This shaft carries everything that spins in a robot's wrist joint, and a 12 mm cable tube, which turns slowly with the joint's output, passes through it without touching. Distances run from the front face of the front bearing toward the rear. Both bearings are 20 × 32 × 7 mm, at 0 and 38.5 mm; the rear one takes thrust both ways. A rotor with a 23 mm bore is glued on from 14 to 32 mm. Toward the gear come a seal lip on 20 mm at about −5.6 mm, then a cam flange and cam with 19 mm bores from −9 to −17.5 mm, held by two M3 set screws at −11.5 mm, 90° apart, and a seal lip on 19 mm at −22 mm. Behind the rear bearing a slip clutch for an 18 mm shaft fills 48.5 to 63.5 mm, with keyed discs and an M18 × 1 nut, then an encoder ring with a 16.5 mm bore to 69 mm, held by an M3 set screw at 66.5 mm. The motor gives 1.5 N m at peak and runs at up to 3800 rpm, the clutch slips at 0.6 N m, and 1,500 are made a year.

Steps decide the order in which things go on, so the diameters fall away from the middle: 22.96 mm under the rotor, 20.01 mm journals, then 18.98 mm toward the gear and 18 mm at the tail. Each bearing slides over the smaller end to its shoulder, and the rotor stops at a 25.96 mm collar.

I turn it from 42CrMo4 tube and grind both journals and the nose in one holding, so that they share an axis and both seal lips run on ground steel. The journals are k5 for a light press; the nose is g6, so the cam slides on.

The bore is 13.5 mm, which leaves about 0.75 mm round the tube. A groove behind the rear bearing takes a retaining ring, which with the shoulder carries thrust both ways.

Two small flats on the nose seat the set screws. Two long flats, 16 mm apart, key the clutch discs, seat the encoder ring's set screw and interrupt the fine thread. There the wall is down to 1.25 mm, but 0.6 N m gives only about 1.5 MPa of shear.

The part in FreeCAD (millimetres):

```python
"""Small motor shaft. z runs toward the rear; the front face of the front bearing is at z = 25.5."""

import FreeCAD as App
import Part
from FreeCAD import Vector

LEAD = 0.5  # lead-in chamfer
SEAL_WIDTH = 4
BEARING_WIDTH = 7
REAR_WALL = 10.5
REAR_LIP = 1.5
CLIP_GROOVE = 1.3
WAVE_GAP = 2
SET_ANGLES = (0, 90)
FLAT_DEPTH = 0.5
CLUTCH_AT = 1
TAIL_FLAT = 1
RING_AT = 16.5
RING_STEP = 1.5
SHAFT_END = 22.5


class SMALL:  # the wrist joint's sizes
    screw = 3
    spline_top = 11.5
    front = 23.5
    back = 73
    stack_from = 40.5
    journal = 20
    clip_groove = 19
    nose = 19
    tail = 18
    shaft_bore = 13.5


def radial(radius, angles, z):
    """Places on a circle, their z axis pointing outward."""
    outward = App.Placement(Vector(radius, 0, z), App.Rotation(Vector(0, 1, 0), 90))
    return [App.Placement(Vector(0, 0, 0), App.Rotation(Vector(0, 0, 1), a)) * outward for a in angles]


def half_section(*corners):
    """The half section of a turned piece, from corners (r, z) or (r, z, chamfer)."""
    points = []
    places = [Vector(corner[0], 0, corner[1]) for corner in corners]
    for k, corner in enumerate(corners):
        here = places[k]
        if len(corner) == 2:
            points.append(here)
        else:
            for j in (k - 1, k + 1):
                toward = (places[j % len(places)] - here).normalize()
                points.append(here + toward * corner[2])
    return Part.Face(Part.makePolygon(points + [points[0]]))


def rear_bearing(s):
    """The heights of its two faces."""
    low = s.back - REAR_WALL + REAR_LIP
    return low, low + BEARING_WIDTH


SHAFT_START, JOURNAL_OVER, NOSE_UNDER = 1.8, 0.005, 0.01  # the journals are k5, the nose is g6


def nose_end(s):
    return s.front - SEAL_WIDTH - 3


def set_screw_row(s):
    return (s.spline_top + nose_end(s)) / 2


def tail_flats(s):
    return s.tail - 2 * TAIL_FLAT


def front_shoulder(s):
    return s.front + WAVE_GAP + BEARING_WIDTH


def motor_shaft_section(s):
    """The cable tube passes its bore with 0.75 all round."""
    bore, nose, journal = s.shaft_bore / 2, s.nose / 2 - NOSE_UNDER, s.journal / 2 + JOURNAL_OVER
    tail, seat = s.tail / 2, s.journal / 2 + 1.48
    collar, end, ring = s.stack_from - 1, s.back + SHAFT_END, (s.tail - RING_STEP) / 2 - 0.01
    (low, high), groove = rear_bearing(s), s.clip_groove / 2
    return half_section(
        (bore, SHAFT_START), (nose, SHAFT_START, LEAD), (nose, nose_end(s)),
        (journal, nose_end(s), 0.2), (journal, front_shoulder(s)), (seat, front_shoulder(s)),
        (seat, collar - 3), (seat + 1.5, collar - 3), (seat + 1.5, collar), (seat, collar),
        (seat, low, 0.3), (journal, low),
        (journal, high), (groove, high), (groove, high + CLIP_GROOVE), (journal, high + CLIP_GROOVE),
        (journal, s.back + CLUTCH_AT, 0.3), (tail, s.back + CLUTCH_AT),
        (tail, s.back + RING_AT, 0.3), (ring, s.back + RING_AT), (ring, end, 0.3), (bore, end))


def flat_cutters(length, places):
    """Boxes that stand on the flats, length along the shaft."""
    box = Part.makeBox(length, 20, 5, Vector(-length / 2, -10, 0))
    return [box.transformed(place.toMatrix()) for place in places]


s = SMALL

part = motor_shaft_section(s).revolve(Vector(0, 0, 0), Vector(0, 0, 1), 360)
cutters = flat_cutters(s.screw + 1, radial(s.nose / 2 - FLAT_DEPTH, SET_ANGLES, set_screw_row(s)))
cutters += flat_cutters(SHAFT_END - CLUTCH_AT,
                        radial(tail_flats(s) / 2, (0, 180), s.back + (CLUTCH_AT + SHAFT_END) / 2))
for cutter in cutters:
    part = part.cut(cutter)

result = part.removeSplitter()
Part.show(result)
```
